Servo joints in a small walking robot are driven on one side and carried by this pivot on the other. It stands on the servo's case, in a recess 6 mm across and 1.5 deep with an M3 thread in its floor. A printed plate, 2 mm thick with a 5 mm hole chamfered 0.3 mm on its inner face, swings round it with that face 6 mm from the case; an M3 screw with a 6.9 mm flange keeps the plate on. The plate turns through up to 180°, dry and often. A landing on one heel in the deepest squat loads the pivot sideways with about 85 N. Twelve go into each robot, which makes 240 a year.

The plate must run freely while the screw is tight, so the screw clamps the bush and not the plate. A collar 8 mm across rises 5.7 mm from the case, and above it a journal of 4.9 mm diameter is 2.6 long. That leaves the 2 mm plate 0.3 mm of play on each side.

A spigot 5.9 mm across and 1.5 long centres the bush in the recess. The bore is 3.2 mm, so the screw passes through into the case.

Brass runs dry against plastic and turns cleanly, and every surface is round about one axis, so it is a plain lathe part. On the plate's hole, 1.7 mm long inside its chamfer, 85 N gives 85 / (4.9 × 1.7) = 10 MPa. At the collar's foot, 7 mm below the load, bending is about 12 MPa. Small chamfers at both ends ease it into the recess and the plate onto it.

The model, in FreeCAD:

```python
"""Idler bush."""

import FreeCAD as App
import Part
from FreeCAD import Vector

RAIL_TOP = 7  # the cylinder that cuts the bore is four times as long
IDLER_SEAT_DEPTH = 1.5
HORN_TOP = 6
JOURNAL_D = 4.9
JOURNAL_L = 2.6
BUSH_D = 8
BUSH_CHAMFER = 0.3
IDLER_BORE = 3.2
SPIGOT_D, SPIGOT_L = 5.9, IDLER_SEAT_DEPTH  # the bush stands in the servo's recess, on its threaded floor
END_PLAY = 0.3  # on each side of a plate that runs on a bush
LINK_GAP = 1  # for another bush; it does not shape this one
BUSH_GAPS = {"Link bush": LINK_GAP, "Idler bush": HORN_TOP}


def holes(shape, points, d):
    for x, y in points:
        shape = shape.cut(Part.makeCylinder(d / 2, 4 * RAIL_TOP, Vector(x, y, -2 * RAIL_TOP)))
    return shape


gap = BUSH_GAPS["Idler bush"]
foot_d = SPIGOT_D
foot_l = SPIGOT_L
bore = IDLER_BORE

collar = gap - END_PLAY
piece = Part.makeCylinder(BUSH_D / 2, collar)
piece = piece.fuse(Part.makeCylinder(JOURNAL_D / 2, collar + JOURNAL_L))
piece = piece.fuse(Part.makeCylinder(foot_d / 2, foot_l, Vector(0, 0, -foot_l)))
piece = piece.removeSplitter()
rims = sorted((e for e in piece.Edges if isinstance(e.Curve, Part.Circle)), key=lambda e: e.CenterOfMass.z)
piece = piece.makeChamfer(BUSH_CHAMFER, [rims[0], rims[-1]])
piece = holes(piece, [(0, 0)], bore)

result = piece
Part.show(result)
```
